Inside a quarter-turn vacuum valve, this part opens or blocks an 8 mm air passage. Two PTFE seats face each other along the flow, each cupped to a 15 mm sphere and touching it out to 5.3 mm from the flow axis, in a 15.5 mm cavity; from above comes a stem's tang, 2.8 mm thick and 6 mm wide, which ends 5.7 mm above the sphere's centre, lies along the flow when the valve is shut, and turns the part with an estimated 0.7 N m. The stem is fitted first, so the part must slide in along the flow, and when shut it must be free to shift towards the low-pressure seat under 1 bar; 6,000 a year will work in resin vapour, many times a day.

Sealing here rests on a smooth sphere that can still move a little, so the drive must not pin it.

- **Slot:** 3 mm wide, open at both ends and square to the bore. When shut it lies along the flow. The ball can then slide onto the tang at assembly, and later float against its seat, where the air presses it with 0.1 × π × 5.3² = 9 N.
- **Slot depth:** the floor is 5.5 mm above centre. That is 0.2 mm outside the seat's contact, so the slot opens no leak, and 0.2 mm below the tang. It leaves 1.5 mm of metal over the bore.
- **Bore:** 8 mm, equal to the passage.
- **Flats:** the ends are cut to 12 mm over the bore. Sphere and bore would otherwise meet in an edge of about 58°, which could scrape the PTFE at every turn.

C360 brass is turned from bar, bore and sphere together, and the slot is milled. Grinding and hard chrome then give the seats a hard, smooth face.

CAD program (FreeCAD, mm):

```python
"""Ball. Shut, the slot lies along the flow, so that the ball floats against its seat."""

import FreeCAD as App
import Part
from FreeCAD import Vector

BORE = 8  # air passage
BALL_R, BALL_W, SLOT_W, SLOT_Z = 7.5, 12, 3, 5.5

ball = Part.makeSphere(BALL_R).rotated(Vector(0, 0, 0), Vector(0, 1, 0), 90)
ball = ball.common(Part.makeBox(BALL_W, 3 * BALL_R, 3 * BALL_R,
                                Vector(-BALL_W / 2, -1.5 * BALL_R, -1.5 * BALL_R)))
bore = Part.makeCylinder(BORE / 2, 2 * BALL_R, Vector(-BALL_R, 0, 0), Vector(1, 0, 0))
slot = Part.makeBox(SLOT_W, 2 * BALL_R, BALL_R, Vector(-SLOT_W / 2, -BALL_R, SLOT_Z))
ball = ball.cut(bore).cut(slot)

result = ball
Part.show(result)
```
